- Brings cooling water from a cabinet's inlet port to a manifold inside.
- Datum: the manifold's flat face; the pipe stands square on it. The manifold is 60 x 60 x 3 square tube in 304.
- At 124 mm the port's threaded nipple begins: 304, 41.9 outside, 32 inside. The joint must be tight for good.
- Between them, at 98 to 100 mm, the pipe passes a 45 mm hole in a cover.
- Deionised water, 60 L/min, up to 5 bar, 20 °C. It must not pick up metal.
- The hose's union is tightened with up to 150 N·m, and someone may lean on the hose with 300 N at the nipple's end, 168 mm out.
- 30 a year.

Water pressure hardly matters here; the spanner and the hose set the wall.

I take standard 42.4 x 3.2 mm tube in 304, the material of both neighbours, so that all three weld together and resist deionised water. Its outside matches the nipple within half a millimetre, which makes a simple butt weld, and it passes the cover with 1.3 mm a side.

- Bending: 300 x 168 / 3,590 = 14 MPa.
- Torsion from the union: 150,000 / 7,190 = 21 MPa.
- Pressure: 0.5 x 21.2 / 3.2 = 3 MPa.

The 36 mm bore carries 60 L/min at about 1 m/s.

Both ends are sawn square at 124 mm. One stands on the manifold's flat face around its hole, so no saddle has to be cut. The pipe is passivated with the finished weldment, after the last weld.

The model, in CadQuery:

```python
"""Inlet pipe."""

import cadquery as cq

DEPTH = 1250
MANIFOLD_TUBE = (60, 60, 3)
PORT_D = 42.4
PORT_WALL = 3.2
PORT_END_Y = DEPTH + 70
PORT_THREAD_L = 22
MANIFOLD_Y = 1122
MANIFOLD_HALF = MANIFOLD_TUBE[0] / 2
PORT_L = 2 * PORT_THREAD_L
INLET_L = PORT_END_Y - PORT_L - MANIFOLD_Y - MANIFOLD_HALF

outer = PORT_D
inner = PORT_D - 2 * PORT_WALL

result = cq.Workplane("XY").circle(outer / 2).circle(inner / 2).extrude(INLET_L)
```
